It carries a cutter arm up and down inside a covered column. x runs right and y rearward from the column's front right corner, z up from the arm's axis.

- Two guide blocks, faces at y 75: M5 at x −47 and −15, z −54, −18, 49 and 85.
- Ball nut's bracket stands at z 75: M5 at x −133 and −71, y 70.5. The nut, 28 across on x −102, y 84, hangs 27 below.
- A buffer meets the carriage from below at x −102, y 65, z 17.
- The covers leave a slot at the right, y 57 to 82, closed by a brush.
- Arm's root plate, face at y 60, x 4 to 38: M5 at x 13 and 31, z ±13; 4 mm dowels at x 22, z ±29.
- Cables of 6 and 3 mm pass the slot, away from the brush.
- Their drag chain's end sits on the carriage's front, y 60: M4 at x −33, z −26 and −38.
- A jammed cutter is pushed toward the front with 300 N at x 264.
- 150 a year.

Blocks, nut and arm all meet one flat plate, so I mill the carriage from 15 mm 6061. It fills y 60 to 75, with room to both edges of the slot.

A tongue 68 mm high leaves through the slot to x 38. At the first arm screws the push gives 300 × 251 = 75 N m. With screw holes and cable pocket taken off, about 1,690 mm³ remain: 45 MPa, low for this alloy.

The cables run inside the tongue. A 10 mm duct is drilled from the left edge and opens into two pockets, 12 wide and 13 deep, one on each side of the covers.

To the left a wing reaches x −140 for the nut's bracket, with a notch 30 wide and 29 deep for the nut. Its lower edge at z 17 meets the buffer. The block screws' heads are sunk 10.5 mm, and the arm's dowels are pressed into reamed holes.

CAD program (CadQuery, mm):

```python
"""Lift carriage. Here z runs up from the column's foot; the arm's axis lies at z 844."""

import math

import cadquery as cq

SIDES = (-1, 1)
PITCH = {3: 0.5, 4: 0.7, 5: 0.8, 6: 1.0}  # ISO metric coarse threads
CLEAR = {3: 3.4, 4: 4.5, 5: 5.5, 6: 6.6}  # ISO 273 clearance holes
DOWEL_TIGHT = 3.99
DOWEL_IN = 7
LIFT_STROKE = (-670, 0)  # working travel; the carriage is drawn at its top
LIFT_OVER = 10
LIFT_RANGE = tuple(end + j * LIFT_OVER for j, end in zip(SIDES, LIFT_STROKE))
BLOCK_LIP = 4
BUFFER_L = 10
NUT_BLOCK_T = 20
NUT_FLANGE_T = 10
NUT_BLOCK_BOLTS = [(i * 31, 13.5) for i in SIDES]
NUT_NOTCH = 30
LIFT_NUT_L = 57
COLUMN_H = 981
STEP_X = (10, 38)
PLATE_T, FLOOR_Z = 12, -2
SPINE_Z = (FLOOR_Z + PLATE_T, COLUMN_H - PLATE_T)
SCREW_LAND = 115
LIFT_X, LIFT_AXIS_H, LIFT_SHOULDER = -102, 31, 167
LIFT_Y = SCREW_LAND - LIFT_AXIS_H
LIFT_RAIL_X = -31
LIFT_BLOCK_Z, LIFT_SINK = (808, 911), 10.5
CARRIAGE_Y, CARRIAGE_T, CARRIAGE_X, CARRIAGE_Z, TONGUE_H = 60, 15, (-56, -7), (782, 938), 68
DUCT_D, DUCT_POCKETS, DUCT_POCKET = 10, ((-53, -25), (5, 34)), (12, 13)  # the arm's cables pass the covers inside the tongue; width and depth of their ways in and out
DUCT_Y, DUCT_L = CARRIAGE_Y + CARRIAGE_T / 2, DUCT_POCKETS[1][0] + DUCT_POCKET[0] / 2 - CARRIAGE_X[0]
WING_X, WING_Z = -140, (LIFT_SHOULDER + BLOCK_LIP + BUFFER_L - LIFT_RANGE[0], SPINE_Z[1] - BUFFER_L - NUT_FLANGE_T - NUT_BLOCK_T - LIFT_RANGE[1])
# holes in the front face, as (x, z)
LIFT_BLOCK_HOLES = [(LIFT_RAIL_X + i * 16, z + j * 18) for z in LIFT_BLOCK_Z for i in SIDES for j in SIDES]
LIFT_CHAIN_Z = (489, 824, 464)
LIFT_CHAIN_MOVING = [(LIFT_X_, LIFT_CHAIN_Z[1] - dz) for LIFT_X_ in (-33,) for dz in (6, 18)]
ARM_Z = 844
ROOT_BOLTS = [(x, ARM_Z + j * 13) for x in (13, 31) for j in SIDES]
ROOT_DOWELS = [(22, ARM_Z + j * 29) for j in SIDES]


def span(size, middle=0.0):
    return middle - size / 2, middle + size / 2


def nut_notch(length):
    """Width and depth of the room for a ball nut's tail."""
    return NUT_NOTCH, length - NUT_FLANGE_T - NUT_BLOCK_T + 2


(left, right), (bottom, top), (low, high), (notch, deep) = CARRIAGE_X, CARRIAGE_Z, WING_Z, nut_notch(LIFT_NUT_L)
tongue = span(TONGUE_H, ARM_Z)

# a third number rounds that corner
outline = [
    (left, bottom, 3), (right, bottom, 3), (right, tongue[0], 6), (STEP_X[1], tongue[0], 3),
    (STEP_X[1], tongue[1], 3), (right, tongue[1], 6), (right, top, 3), (left, top, 3),
    (left, high, 6), (LIFT_X + notch / 2, high), (LIFT_X + notch / 2, high - deep, 6),
    (LIFT_X - notch / 2, high - deep, 6), (LIFT_X - notch / 2, high),
    (WING_X, high), (WING_X, low, 3), (left, low, 6),
]
carriage = (
    cq.Workplane("XZ", origin=(0, CARRIAGE_Y + CARRIAGE_T, 0))
    .polyline([p[:2] for p in outline])
    .close()
    .extrude(CARRIAGE_T)
)
for r in (3, 6):
    corners = [p[:2] for p in outline if p[2:] == (r,)]
    carriage = (
        carriage.edges("|Y")
        .filter(lambda e: any(math.dist((e.Center().x, e.Center().z), c) < 0.01 for c in corners))
        .fillet(r)
    )

front = cq.Workplane("XZ", origin=(0, CARRIAGE_Y, 0))
carriage = (
    carriage.copyWorkplane(front)
    .pushPoints(LIFT_BLOCK_HOLES)
    .cboreHole(CLEAR[5], 9.5, LIFT_SINK)
    .copyWorkplane(front)
    .pushPoints(ROOT_BOLTS)
    .hole(CLEAR[5])
    .copyWorkplane(front)
    .pushPoints(LIFT_CHAIN_MOVING)
    .hole(4)  # M4
    .copyWorkplane(front)
    .pushPoints(ROOT_DOWELS)
    .hole(DOWEL_TIGHT, DOWEL_IN + 1)
)

for x0, x1 in DUCT_POCKETS:
    pocket = (
        cq.Workplane("XZ", origin=((x0 + x1) / 2, CARRIAGE_Y, ARM_Z))
        .rect(x1 - x0, DUCT_POCKET[0])
        .extrude(-DUCT_POCKET[1])
        .edges("|Y")
        .fillet(5.5)
    )
    carriage = carriage.cut(pocket)
duct = cq.Workplane("YZ", origin=(left, DUCT_Y, ARM_Z)).circle(DUCT_D / 2).extrude(DUCT_L)
carriage = carriage.cut(duct)

# blind M5 threads, drilled three pitches deeper
wing_top = cq.Workplane("XY", origin=(0, 0, high))
nut_bolts = [(LIFT_X + x, LIFT_Y - y) for x, y in NUT_BLOCK_BOLTS]
carriage = (
    carriage.copyWorkplane(wing_top)
    .pushPoints(nut_bolts)
    .hole(5, 11.5)
    .copyWorkplane(wing_top)
    .pushPoints(nut_bolts)
    .hole(5 - PITCH[5], 11.5 + 3 * PITCH[5])
)

result = carriage
```
